The moving contact of a self-interrupting horn rides on this leaf. Datum: the rivet axis at its root, x along the leaf, heights from the root's underside.

- The root is clamped between a flat base and an 8 mm round spacer. A 4.8 mm insulating sleeve passes through it, and cheeks 8.1 mm apart run to x = 9 mm.
- The contact point has a 1.5 mm shank and a 1.0 mm head. At x = 18 mm it meets the fixed point 1.5 mm below the datum, with about 6 N.
- An 18 mm striker, its axis at x = 17.6, y = -12.4 mm, rests 0.55 mm below the datum and rises 0.45 mm. It must open the points early in that stroke.
- An earthed 12.2 mm boss stands on the striker. Keep 0.5 mm clear.
- A coil lead is soldered on behind the root, on the striker's side.
- 450 cycles a second, 50,000 soundings.
- 500,000 a year.

Fatigue and contact force decide this part. I use 0.4 mm spring steel strip from a progressive die, tinned for the solder joint and baked.

The root is 8 mm wide and fits the cheeks with 0.05 mm on each side. Its 4.9 mm hole keeps it on the sleeve and off the rivet. The leaf narrows to 5 mm at the point. A 0.5 mm step down, at 10° and with a 2 mm radius, brings the 1 mm contact head to the right level. The die bends the root further than it sits, and that gives the 6 N.

At the clamp edge 6 N × 14 mm gives about 390 MPa. Full lift adds at most 4 N, for about 660 MPa.

A 4 mm wide tongue reaches 5.3 mm sideways. It overlaps the striker by 1.9 mm, lies 0.05 mm above it at rest and clears the boss by 1 mm. The lead's lug points backward, clear of the cheeks. Inner corners are 0.6 mm.

CAD program (CadQuery, mm):

```python
"""Contact spring."""

from math import asin, cos, radians, sin, tan
import cadquery as cq

SLEEVE_SEAT = 4.9
CHEEK_L = 9
ROOT_W, LEAF_W, POINT_AT, NOTCH_R = 8, 5, 18, 0.6
SPRING_T = 0.4
LEAF_STEP = 0.5
SPRING_JOGGLE = dict(at=4.5, rise=-LEAF_STEP, angle=10, radius=2, t=SPRING_T)
TONGUE_W, TONGUE_L = 4, 5.3  # lies over the striker collar
LUG_W = 3.2
LUG_L = 6.5
LUG_HOLE = 1
SPRING_LUG_ANGLE = -130
POINT_HOLE = 1.6
OUTLINE_H = LEAF_STEP + SPRING_T  # outlines reach this far above and below z = 0


def joggled(outline, at, rise, angle, radius, t):
    """A strip of that outline, with two opposite bends across x that step it up or down."""
    run = abs(rise) / tan(radians(angle))
    miter = t / 2 * tan(radians(angle / 2))
    if rise > 0:
        miter = -miter
    top = [(-10, t), (at + miter, t), (at + run + miter, t + rise), (40, t + rise)]
    bottom = [(40, rise), (at + run - miter, rise), (at - miter, 0), (-10, 0)]
    strip = cq.Workplane("XZ").polyline(top + bottom).close().extrude(10, both=True)

    # inside and outside of the two bends
    inner, outer = [bottom[2], top[2]], [top[1], bottom[1]]
    if rise > 0:
        inner, outer = outer, inner
    for corners, r in ((inner, radius), (outer, radius + t)):
        edges = [
            strip.edges("|Y").edges(cq.selectors.NearestToPointSelector((x, 0, z))).val()
            for x, z in corners
        ]
        strip = strip.newObject(edges).fillet(r)
    return strip.intersect(outline)


def solder_lug(angle):
    return (
        cq.Workplane()
        .center(LUG_L / 2, 0)
        .slot2D(LUG_L + LUG_W, LUG_W)
        .moveTo(LUG_L / 2, 0)
        .circle(LUG_HOLE / 2)
        .extrude(OUTLINE_H, both=True)
        .rotate((0, 0, 0), (0, 0, 1), angle)
    )


def leaf_outline():
    """From the root to the point, without lug, tongue or holes."""
    return (
        cq.Workplane()
        .moveTo(0, ROOT_W / 2)
        .lineTo(CHEEK_L, ROOT_W / 2)
        .lineTo(POINT_AT, LEAF_W / 2)
        .threePointArc((POINT_AT + LEAF_W / 2, 0), (POINT_AT, -LEAF_W / 2))
        .lineTo(CHEEK_L, -ROOT_W / 2)
        .lineTo(0, -ROOT_W / 2)
        .threePointArc((-ROOT_W / 2, 0), (0, ROOT_W / 2))
        .close()
        .extrude(OUTLINE_H, both=True)
    )


def spring_outline():
    tongue = (
        cq.Workplane()
        .center(POINT_AT, -TONGUE_L / 2)
        .rect(TONGUE_W, TONGUE_L)
        .extrude(OUTLINE_H, both=True)
        .edges("|Z")
        .fillet(1)
    )
    outline = leaf_outline().union(solder_lug(SPRING_LUG_ANGLE)).union(tongue)

    # The corners of the outline that its punch needs rounded: beside the lug and the tongue
    lug_angle, lug_half = radians(SPRING_LUG_ANGLE), asin(LUG_W / ROOT_W)
    corners = [
        (ROOT_W / 2 * cos(a), ROOT_W / 2 * sin(a), 0)
        for a in (lug_angle - lug_half, lug_angle + lug_half)
    ]
    corners += [(POINT_AT + x, -LEAF_W / 2, 0) for x in (-TONGUE_W / 2, TONGUE_W / 2)]
    edges = [
        outline.edges("|Z").edges(cq.selectors.NearestToPointSelector(p)).val()
        for p in corners
    ]
    holes = (
        cq.Workplane()
        .circle(SLEEVE_SEAT / 2)
        .moveTo(POINT_AT, 0)
        .circle(POINT_HOLE / 2)
        .extrude(OUTLINE_H, both=True)
    )
    return outline.newObject(edges).fillet(NOTCH_R).cut(holes)


result = joggled(spring_outline(), **SPRING_JOGGLE)
```
